The front of a greeting robot's body, the surface visitors see most. Two are needed a year. Measure from the middle of its lower edge, which stands on the deck.

- It covers the front edges of the side panels. Their outer faces are 244 mm from the middle at the deck, 98 mm at a height of 437 and 247 mm at 696.
- Behind it, glued on, is a heart-shaped frame around a coloured pane. The frame's opening is 176 wide and 148 high, with its point at 452.
- A loudspeaker 66 mm across sits behind it at 647. A pale baffle, 188 × 52 mm, lies between them, right behind this part, and should show.
- An obstacle sensor with an M12 thread looks out at 129; its nut can take a 3 mm panel.
- Ribs and corner strips are glued to its back.

Everything here lies in one plane, so one laser-cut sheet does it: 3 mm plywood, which the sensor's nut can clamp. It is painted in front and left bare behind for the glue. The outline follows the side panels' outer faces and hides their edges; the corners are rounded by 1 mm.

The heart is cut to the frame's own opening, so the two edges read as one deep recess.

For the speaker I cut three slots 9 mm wide and 16.5 mm apart, the middle one at 647. The baffle is glued to the 7.5 mm webs between them and shows in the slots. The slots are 178, 170 and 152 mm long from the lowest up, all within the baffle's width. The sensor gets a 12.2 mm hole.

The part in build123d (millimetres):

```python
"""Torso front. y is the height above the floor: the lower edge, on the deck, lies at y = 270. The back is on z = 0."""

import math
from build123d import *

SKIN = 3
DECK_Z = 270
NECK_Z = 969
HEM, WAIST, TIP = (244, DECK_Z), (98, 707), (247, NECK_Z - SKIN)
HEART_DIP = 861
HEART_CREST = (48, 869.5)
HEART_R = 40
HEART_POINT = 722
SENSOR_Z, SENSOR_HOLE = 399, 12.2
SLOTS_Z, SLOTS_L, SLOT_PITCH, SLOT_W = 917, (178, 170, 152), 16.5, 9  # three slots in the chest, from the lowest up


def sin(angle):
    return math.sin(math.radians(angle))


def cos(angle):
    return math.cos(math.radians(angle))


def both_halves(half):
    """A symmetric outline from its right half."""
    return [*half, *[(-x, z) for x, z in reversed(half)]]


def lobes(dip, crest, radius):
    """From the dip in the middle, over the right lobe and down to its widest point."""
    slope = 2 * math.degrees(math.atan2(crest[1] - dip, crest[0]))
    turn = (crest[0] - radius * sin(slope), crest[1] - radius * (1 - cos(slope)))
    with BuildLine() as line:
        hollow = TangentArc((0, dip), turn, tangent=(1, 0))
        TangentArc(turn, (crest[0] + radius, crest[1] - radius), tangent=hollow % 1)
    return line.line


def heart():
    widest = (HEART_CREST[0] + HEART_R, HEART_CREST[1] - HEART_R)
    with BuildSketch() as shape:
        with BuildLine():
            add(lobes(HEART_DIP, HEART_CREST, HEART_R))
            TangentArc(widest, (0, HEART_POINT), tangent=(0, -1))
            mirror(about=Plane.YZ)
        make_face()
    return shape.sketch


with BuildPart() as front:
    with BuildSketch() as flat:
        Polygon(*both_halves([HEM, WAIST, TIP]), align=None)
        fillet(flat.vertices(), 1)
        add(heart(), mode=Mode.SUBTRACT)
        with Locations((0, SENSOR_Z)):
            Circle(SENSOR_HOLE / 2, mode=Mode.SUBTRACT)
        for row, length in enumerate(SLOTS_L, -1):
            with Locations((0, SLOTS_Z + row * SLOT_PITCH)):
                SlotOverall(length, SLOT_W, mode=Mode.SUBTRACT)
    extrude(amount=SKIN)

result = front.part
```
